Design a support to which a robot's cable bundle is tied where it leaves a rotating joint, so that the twist stays inside the joint and doesn't reach the plugs. It stands on a flat face, z = 0, with two M5 threads at x = 14, y = ±9. The bundle runs square to that face, in the plane y = 0. In one position it is 24 mm thick, centred on x = −13.5 and tied at z = 68; in the other it is 14 mm thick, centred on x = −8.5 and tied at z = 60. One part must serve both. The tie may pull with 25 N along x, either way. The space is closed and dry, but the cable must not chafe. Each robot takes two, which makes 800 a year.

Both bundles leave 1.5 mm between their skin and the plane x = 0, so one flat leg with its back on that plane serves both. I make an angle from 1.9 mm DC01 sheet: laser cut, bent once, tumbled so that no edge cuts the cable or tie, and zinc plated.

The leg is 80 mm high, 12 mm above the higher tie. It is plain, so the tie goes round its full 32 mm width and can sit at either height; friction alone keeps it from sliding.

The foot is 24 mm long with two 5.5 mm holes. The inside bend radius is 2.5 mm, so the bend ends 4.4 mm from the back and the screw heads, which start at 9.75 mm, lie flat.

A pull of 25 N at 68 mm bends the foot beside the screw heads with 1,700 N mm. Over 32 × 1.9² / 6 = 19.3 mm³ that is 88 MPa, acceptable for this steel.

The model, in build123d:

```python
"""Cable bracket."""

from math import acos, cos, radians, tan
from typing import NamedTuple
from build123d import *

THIN_SHEET = 1.9
CUT = Mode.SUBTRACT
CLEAR = {3: 3.4, 4: 4.5, 5: 5.5, 6: 6.6, 8: 9, 10: 11, 12: 13.5, 16: 17.5, 20: 24}


class Side(NamedTuple):
    """A family of parallel work planes. Points are (a, b) along u and v, levels run along w, and `out` is the way the faces look."""
    u: tuple
    v: tuple
    w: tuple
    out: int
    origin: tuple = (0, 0, 0)

    def at(self, level, point=(0, 0)):
        return Vector(self.origin) + Vector(self.u) * point[0] + Vector(self.v) * point[1] + Vector(self.w) * level

    @property
    def normal(self):
        return Vector(self.w) * self.out

    @property
    def back(self):
        return self._replace(out=-self.out)

    def on(self, level, point=(0, 0), toward=(1, 0)):
        """The place of a piece whose z looks out of this side and whose x points along `toward`."""
        return Plane(self.at(level, point), Vector(self.u) * toward[0] + Vector(self.v) * toward[1], self.normal).location


X, Y, Z = (1, 0, 0), (0, 1, 0), (0, 0, 1)
LEFT = Side(X, Z, Y, 1)
TOP = Side(X, Y, Z, 1)


def grid(first, second):
    return [(a, b) for a in first for b in second]


def outline(side, level, corners, grow=0):
    """A closed wire through corners (a, b) or (a, b, radius), moved outward by `grow`."""
    points, w = [side.at(level, c) for c in corners], Vector(side.w)
    if sum(p.cross(q).dot(w) for p, q in zip(points, points[1:] + points[:1])) < 0:
        w = -w
    bends = []
    for k, p in enumerate(points):
        come, go = (p - points[k - 1]).normalized(), (points[(k + 1) % len(points)] - p).normalized()
        p += (come + go).cross(w) * (grow / (1 + come.dot(go)))
        r = corners[k][2] if len(corners[k]) > 2 else 0
        if r:
            r = max(r + (grow if come.cross(go).dot(w) > 0 else -grow), 0.5)
            half = acos(come.dot(go)) / 2
            bends.append((p - come * r * tan(half), p + (go - come).normalized() * r * (1 / cos(half) - 1), p + go * r * tan(half)))
        else:
            bends.append((p,))
    edges = []
    for bend, following in zip(bends, bends[1:] + bends[:1]):
        if len(bend) == 3:
            edges.append(Edge.make_three_point_arc(*bend))
        if (following[0] - bend[-1]).length > 1e-6:
            edges.append(Edge.make_line(bend[-1], following[0]))
    return Wire(edges)


def sketch(side, level, corners, grow=0):
    return Face(outline(side, level, corners, grow))


def pad(side, corners, start, end, draft=0, edge=0, grow=0, mode=Mode.ADD):
    """Extrudes an outline from one level to another, narrowing by `draft`, with the far edge rounded."""
    if draft:
        less = abs(end - start) * tan(radians(draft))
        solid = Solid.make_loft([outline(side, start, corners, grow), outline(side, end, corners, grow - less)], ruled=True)
    else:
        solid = Solid.extrude(sketch(side, start, corners, grow), Vector(side.w) * (end - start))
    if edge:
        far = [e for e in solid.edges() if abs((e @ 0.5 - side.at(end)).dot(Vector(side.w))) < 1e-4]
        solid = solid.fillet(edge, far)
    add(solid, mode=mode)


def bosses(side, points, d, start, end, mode=Mode.ADD):
    add([Solid.make_cylinder(d / 2, abs(end - start), Plane(side.at(min(start, end), p), side.u, side.w)) for p in points], mode=mode)


BRACKET_HOLES = grid((14,), (-9, 9))
BRACKET_WIDTH, BRACKET_FOOT, BRACKET_LEG, BRACKET_BEND = 32, 24, 80, 2.5


def point(place, at=(0, 0, 0)):
    return [round(v, 4) for v in (place * Pos(*at)).position]


with BuildPart() as piece:
    pad(LEFT, [(BRACKET_FOOT, 0), (BRACKET_FOOT, THIN_SHEET), (THIN_SHEET, THIN_SHEET, BRACKET_BEND), (THIN_SHEET, BRACKET_LEG), (0, BRACKET_LEG), (0, 0, BRACKET_BEND + THIN_SHEET)], -BRACKET_WIDTH / 2, BRACKET_WIDTH / 2)
    bosses(TOP, BRACKET_HOLES, CLEAR[5], 0, THIN_SHEET, CUT)

result = piece.part
```
